Closes a robot joint's motor and carries its electronics. Heights run outward from the motor case's end; 3,000 a year.

- Case: 76 mm bore, 93 mm outside, four M4 threads on 84.5 mm at 20° + 90°k.
- Bearing 37 x 7 mm, starting at -2 mm, with a 0.8 mm wave spring behind it. Its inner ring, 28.8 mm across, spins.
- Brake solenoid: M8 nose at radius 30 mm, 325°; 55 N sideways.
- M3 posts: radius 47 mm at 45° + 90°k; 30.5 mm at 25°, 180°, 275°; 38 mm at 50°, 130°.
- Heat block, 4 W: two M3, radius 28.5 mm at 90°, 6 mm to each side.
- Two sensors: M2 pairs, radius 25.5 mm at 145° and 215°, 5 mm to each side.
- Wires pass outside the case at 0° and 90°. The housing's bore is 112 mm.

The plate must centre a bearing, hold many threads and spread heat, so I turn it from 6061-T6. The bearing seat and the 2 mm spigot that enters the case are both round about one axis, which keeps the shaft in line.

The disc is 7 mm thick. With the spigot that makes 9 mm: 7 mm of bearing, 0.8 mm of spring and a 1.2 mm lip for the spring to push on. The lip's opening is 29.4 mm, so it clears the spinning ring by 0.3 mm all round.

The M4 heads sink 4.2 mm into the disc, out of the way of the parts above. The solenoid screws straight into the plate, which takes its side load.

At 105 mm across, the disc leaves the wires only 3.5 mm, so two round notches cut 11 mm into its edge, at 0° and 90°. Drilling and tapping all the holes from one side keeps them true to each other. The two M3 holes at radius 38 mm are blind, because the spigot's side has the same radius: right through, they would break out along it and leave burrs on the fit that centres the plate. At 6 mm deep with 5 mm of thread, they take the posts' 5 mm studs. Their bottoms are milled flat, which leaves 1 mm of the 7 mm disc; a drill's point would go 0.75 mm deeper and leave only 0.25 mm.

The part in CadQuery (millimetres):

```python
"""Large rear plate. z runs outward, and the motor case's end, from which the brief counts heights, is at z = 35."""

import math
import cadquery as cq

standoff_r, standoff_at = 47, (45, 135, 225, 315)
stator_d = 76
journal_d, bearing_d, bearing_w, race = 25, 37, 7, 1.9
plate_z, deck_z = 35, 42
plate_d, plate_screw, plate_screw_r, plate_screw_at = 105, 4, 42.25, 20
pin_r, nose_thread = 30, 8
encoder_d = 40
notch_w, notch_r = 30, 56.5
SLIP = 0.02
BEARING_FIT = 0.01
EDGE = 0.4
PILOT = 2
WAVE_SPRING = 0.8
SOLENOID_AT = 325
READERS_AT = (145, 215)
READER_L = 10
READER_GAP = 0.5
READER_HOLES = 10
SPACERS_AT = (25, 180, 275)
PHASES_AT = 90
BLOCK_R = 28.5
BLOCK_SCREW_PITCH = 12
BLOCK_SPACER_R, BLOCK_SPACERS_AT = 38, (50, 130)
rear_bearing_z = plate_z - PILOT
reader_r = encoder_d / 2 + READER_GAP + READER_L / 2
spacer_r = pin_r + 0.5
plate_screws_at = [plate_screw_at + 90 * k for k in range(4)]
CLEAR = {4: 4.5}
SINK = {4: 8}


def circle_of(r, angles, sides=(0,)):
    """Points on a circle, each moved sideways from its radius by the given distances."""
    points = []
    for angle in angles:
        c, s = math.cos(math.radians(angle)), math.sin(math.radians(angle))
        points += [(r * c - side * s, r * s + side * c) for side in sides]
    return points


spigot, bearing = (stator_d - BEARING_FIT) / 2, (bearing_d + SLIP) / 2
throat = journal_d / 2 + race + 0.3
base = cq.Workplane("XY", origin=(0, 0, rear_bearing_z))

plate = (
    cq.Workplane("XY", origin=(0, 0, plate_z))
    .circle(plate_d / 2)
    .extrude(deck_z - plate_z)
    .edges("%CIRCLE")
    .chamfer(EDGE)
    .union(base.circle(spigot).extrude(PILOT))
    .cut(base.circle(bearing).extrude(bearing_w + WAVE_SPRING))
    .cut(base.circle(throat).extrude(deck_z - rear_bearing_z))
    .faces("<Z")
    .edges()
    .chamfer(EDGE)
)

# M3 through holes: standoffs, spacers and heat block
deck_threads = (
    circle_of(standoff_r, standoff_at)
    + circle_of(spacer_r, SPACERS_AT)
    + circle_of(BLOCK_R, [PHASES_AT], (-BLOCK_SCREW_PITCH / 2, BLOCK_SCREW_PITCH / 2))
)
block_spacers = circle_of(BLOCK_SPACER_R, BLOCK_SPACERS_AT)
reader_screws = circle_of(reader_r, READERS_AT, (READER_HOLES / 2, -READER_HOLES / 2))

plate = (
    plate.copyWorkplane(cq.Workplane("XY", origin=(0, 0, deck_z)))
    .pushPoints(circle_of(plate_screw_r, plate_screws_at))
    .cboreHole(CLEAR[plate_screw], SINK[plate_screw], plate_screw + 0.2)
    .pushPoints(deck_threads)
    .hole(3)
    # the spacers beside the heat block stand over the spigot's side: blind M3, 5 mm of thread in a flat-bottomed 6 mm hole
    .pushPoints(block_spacers)
    .hole(3, 5)
    .pushPoints(block_spacers)
    .hole(2.5, 6)
    .pushPoints(reader_screws)
    .hole(2)
    .pushPoints(circle_of(pin_r, [SOLENOID_AT]))
    .hole(nose_thread)
    # ways for the bus wires and the motor's leads
    .pushPoints(circle_of(notch_r, (0, PHASES_AT)))
    .hole(notch_w)
)

result = plate
```
